- Leads a 17 mm cable bundle from a robot's lower arm into its turning elbow, and keeps solvent vapour out.
- Datum: the elbow axis and the arm's flat joint face, z = 0. The face lies beside the elbow, at x = -248 to -160.
- Cable window in the face: x -226 to -172, y -26 to 40.
- Three M8 threads: (-206, 59), (-172, -52), (-232, -44). Two 8 mm dowels stand out 10 mm at (-174, 58) and (-204, -50).
- The elbow's hub turns through 168°. Its seal track is 160 mm across, from z = 47 to 67, and its open end takes the cables. Below z = 47 the hub is up to 184 across.
- Seal: 160 x 180 x 10 mm, held by this cover.
- The cable loop rises to z = 145 as it twists.
- Inside pressure up to 10 kPa.
- 300 a year.

The cover can only be fixed on one side of the hub, yet it must hold a seal concentric with it some 200 mm away. So two dowels place it, one in a hole and one in a slot, and the three M8 only clamp. The joint is metal to metal with liquid gasket, as a soft gasket would let the seal tilt.

A foot stands over the window and a trunk 144 mm wide leads from it to a cone over the hub. The ceiling lies at 160 mm, 15 above the loop. The foot ends at x = -122, which leaves about 30 mm to the turning hub.

The seal's seat is bored from the back, 50 mm above the joint, so that the lip meets the track.

Such a hollow needs a core, so it is a sand casting in A356 with walls of 6 mm, faced and bored afterwards. Open flutes lead a key down to the screws.

The model, in CadQuery:

```python
"""Elbow cover."""

import math
import cadquery as cq

DRAFT = 1.2
LEAD_IN = 0.5
SPOT_FACE = 2
CLEARANCE = 9
DRILL_POINT = 140


def tan(a):
    return math.tan(math.radians(a))


SEAL_BORE, SEAL_OUTSIDE, SEAL_WIDE = 160, 180, 10
DOWEL_SLIP = 8.03
DOWEL_PILOT = 7.8
DOWEL_DEEP = 11
DOWEL_FLOAT = 1
COVER_WALL = 6
SCREW_GRIP, SCREW_SINK = 11, 15
COVER_SCREWS = [(-206, 59), (-172, -52), (-232, -44)]
COVER_FLUTES = [(0, 1), (0, -1), (-15, -12)]  # the way out from each screw
COVER_DOWELS = [(-174, 58), (-204, -50)]
COVER_END, COVER_HALF, COVER_BACK, COVER_PARTING, COVER_HIGH, COVER_R, COVER_CENTRE = -248, 72, 50, 66, 166, 147, (6, 6)


def drafted(end, z0, z1, inset=0):
    """A rounded block from the cover's end that narrows from z0 to z1."""
    plans = []
    for z, i in ((z0, inset), (z1, inset + abs(z1 - z0) * tan(DRAFT))):
        plan = cq.Sketch().rect(end - COVER_END - 2 * i, 2 * COVER_HALF - 2 * i).vertices().fillet(24 - i)
        plans.append(plan.moved(cq.Location(((COVER_END + end) / 2, COVER_CENTRE[1], z))))
    return cq.Workplane().placeSketch(*plans).loft(ruled=True)


def turn(profile, x=0, y=0):
    """Revolves corners (r, z) about a vertical axis."""
    return cq.Workplane("XZ", origin=(x, y, 0)).polyline(profile).close().revolve(360, (0, 0, 0), (0, 1, 0))


def flute(point, out, r, floor):
    """A channel that leads down the cover's side to a screw, and widens upward and outward."""
    high = COVER_HIGH + 1 - floor
    reach, flare = 30, 5
    c = -flare / reach
    s = math.sqrt(1 - c * c)
    channel = cq.Workplane(cq.Plane((*point, floor), (*out, 0), (0, 0, 1)))
    for z in (0, high):
        a = r + z * tan(DRAFT)
        b = a + flare
        channel = (
            channel.workplane(offset=z)
            .moveTo(a * c, -a * s)
            .lineTo(reach + b * c, -b * s)
            .threePointArc((reach + b, 0), (reach + b * c, b * s))
            .lineTo(a * c, a * s)
            .threePointArc((-a, 0), (a * c, -a * s))
            .close()
        )
    return channel.loft(ruled=True)


def elbow_cover_body(wall):
    """The cover's outside, or with a wall its room."""
    back = COVER_PARTING - 2 if wall else COVER_BACK
    top = COVER_HIGH - wall
    cone = turn(
        [
            (0, back),
            (COVER_R - 1 - 1.3 * wall, back),
            (COVER_R - 1.3 * wall, COVER_PARTING),
            (COVER_HALF + 1 - 0.6 * wall, top),
            (0, top),
        ],
        *COVER_CENTRE,
    )
    body = drafted(24, COVER_PARTING, top, wall).union(drafted(-122, COVER_PARTING, 2 * wall, wall)).union(cone)
    if not wall:
        body = body.union(drafted(24, COVER_PARTING, COVER_BACK))  # the trunk's floor, between the foot and the cone
        body = body.faces(">Z").edges().fillet(4)
    for point, out in zip(COVER_SCREWS, COVER_FLUTES):
        channel = flute(point, out, 10 + wall, 0 if wall else SCREW_GRIP + SPOT_FACE)
        if not wall:
            channel = channel.faces("<Z").edges().fillet(2)
        body = body.cut(channel)
    return body


# The room, with the seal's opening, the dowels' bosses and the window in the foot
window = cq.Workplane(origin=(-199, 7, -10)).rect(54, 66).extrude(24).edges("|Z").fillet(16)
room = (
    elbow_cover_body(COVER_WALL)
    .union(cq.Workplane(origin=(0, 0, COVER_BACK - 10)).circle((SEAL_BORE + 8) / 2).extrude(COVER_PARTING + 12 - COVER_BACK))
    .cut(cq.Workplane().pushPoints(COVER_DOWELS).circle(10).extrude(18))
    .union(window)
)
cover = elbow_cover_body(0).cut(room)

# Clearance holes above the joint face, with their spot faces
cover = cover.cut(
    cq.Workplane(origin=(0, 0, -1)).pushPoints(COVER_SCREWS).circle(CLEARANCE / 2).extrude(SCREW_GRIP + 2)
).cut(
    cq.Workplane(origin=(0, 0, SCREW_GRIP)).pushPoints(COVER_SCREWS).circle(SCREW_SINK / 2).extrude(SPOT_FACE + 1)
)

# The seal's bored seat with its lead-in
r = SEAL_OUTSIDE / 2
cover = cover.cut(
    turn(
        [
            (0, COVER_BACK),
            (r + LEAD_IN, COVER_BACK),
            (r, COVER_BACK + LEAD_IN),
            (r, COVER_BACK + SEAL_WIDE),
            (0, COVER_BACK + SEAL_WIDE),
        ]
    )
)

# Two dowels take a hole and a slot
hole, slot = COVER_DOWELS
cover = cover.cut(
    turn(
        [
            (0, 0),
            (DOWEL_SLIP / 2, 0),
            (DOWEL_SLIP / 2, DOWEL_DEEP),
            (DOWEL_PILOT / 2, DOWEL_DEEP),
            (DOWEL_PILOT / 2, DOWEL_DEEP + 1),
            (0, DOWEL_DEEP + 1 + DOWEL_PILOT / 2 / tan(DRILL_POINT / 2)),
        ],
        *hole,
    )
)
slot_angle = math.degrees(math.atan2(slot[1] - hole[1], slot[0] - hole[0]))
cover = cover.cut(
    cq.Workplane(origin=(*slot, 0)).slot2D(2 * DOWEL_FLOAT + DOWEL_SLIP, DOWEL_SLIP, slot_angle).extrude(DOWEL_DEEP)
)

result = cover
```
